A battery toy is switched on at its back, through a slot under the neck. The bought slide switch sits inside, and its lever is too short to reach the outside. This part brings the lever out to the child's finger.

Measured outward from the switch's face:
- the lever is 3 x 3 mm, 5 mm high, and slides 3 mm sideways;
- the shell's inner face round the slot is at 3.4 mm; the slot is 9.2 mm long and 5.7 mm high there;
- the outer skin is at about 9.5 mm.

It is put in from inside, before the switch is screwed down. It must follow the lever without rattling, clear both ends of the slot, and stay in if a child pulls at it with 67 N. A loose knob would be a small part. Make it easy to find by touch, and black. 100,000 a year.

The lever can't be trusted to hold the knob against a 67 N pull, so the shell does. A flange 7.4 mm high lies behind the 5.7 mm slot, 0.2 mm from the shell. It overlaps by about 0.8 mm above and below over a width of 5.3 mm, so 67 N gives about 8 MPa in bearing, which ABS takes easily.

The stem is 5.3 mm wide. With 3 mm of travel it needs 8.3 mm of the 9.2 mm slot, so the switch's own stops end the stroke. The top stands about 3 mm proud of the skin, and its edges are rounded by 0.8 mm.

Inside is a square socket, 3.02 mm at the mouth and narrowing by 0.6 degrees. It slips over the lever and grips it near the tip, which takes out the rattle. The socket stops 1.4 mm under the top. All faces taper from the foot, so it is injection moulded without slides.

CAD program (OpenSCAD, mm):

```openscad
// Switch knob.

$fn = 96;
eps = 0.01;

DRAFT = 1;
SWITCH_LEVER = 3;
KNOB_W = 5.4;
KNOB_FLANGE = 7.4;
KNOB_YS = [18.8, 21.7, 31];  // its foot, the top of its flange, its top, where the switch's face is at 18.5

// A block on z = 0 whose sides lean inward by taper degrees.
module tapered_block(x, y, h, taper) {
    inset = 2 * h * tan(taper);
    linear_extrude(h, scale = [(x - inset) / x, (y - inset) / y])
        square([x, y], center = true);
}

// The side view of a tapered block, with its top corners rounded.
module rounded_profile(w, h, taper, r) {
    z = h - r;
    side = w / 2 - z * tan(taper);
    hull() {
        polygon([[-w / 2, 0], [w / 2, 0], [side, z], [-side, z]]);
        for (s = [-1, 1])
            translate([s * (side - r / cos(taper)), z])
                circle(r);
    }
}

module rounded_block(x, y, h, taper, r) {
    intersection() {
        rotate([90, 0, 0])
            linear_extrude(y + 2, center = true)
                rounded_profile(x, h, taper, r);
        rotate([90, 0, 90])
            linear_extrude(x + 2, center = true)
                rounded_profile(y, h, taper, r);
    }
}

// A cap over the switch's lever; its flange keeps it behind the slot. Its foot is at z = 0, 0.3 mm outward from the switch's face;
// z points out of the toy, and x is the way it slides.
module switch_knob() {
    foot = KNOB_YS[0];
    flange = KNOB_YS[1];
    top = KNOB_YS[2];
    lever = SWITCH_LEVER + 0.02 + 2 * eps * tan(0.6);  // the socket's width at z = -eps
    difference() {
        union() {
            tapered_block(KNOB_W, KNOB_FLANGE, flange - foot, DRAFT);
            rounded_block(KNOB_W - 0.1, KNOB_W, top - foot, 0.6, 0.8);
        }
        translate([0, 0, -eps])
            tapered_block(lever, lever, top - foot - 1.4 + eps, 0.6);
    }
}

switch_knob();
```
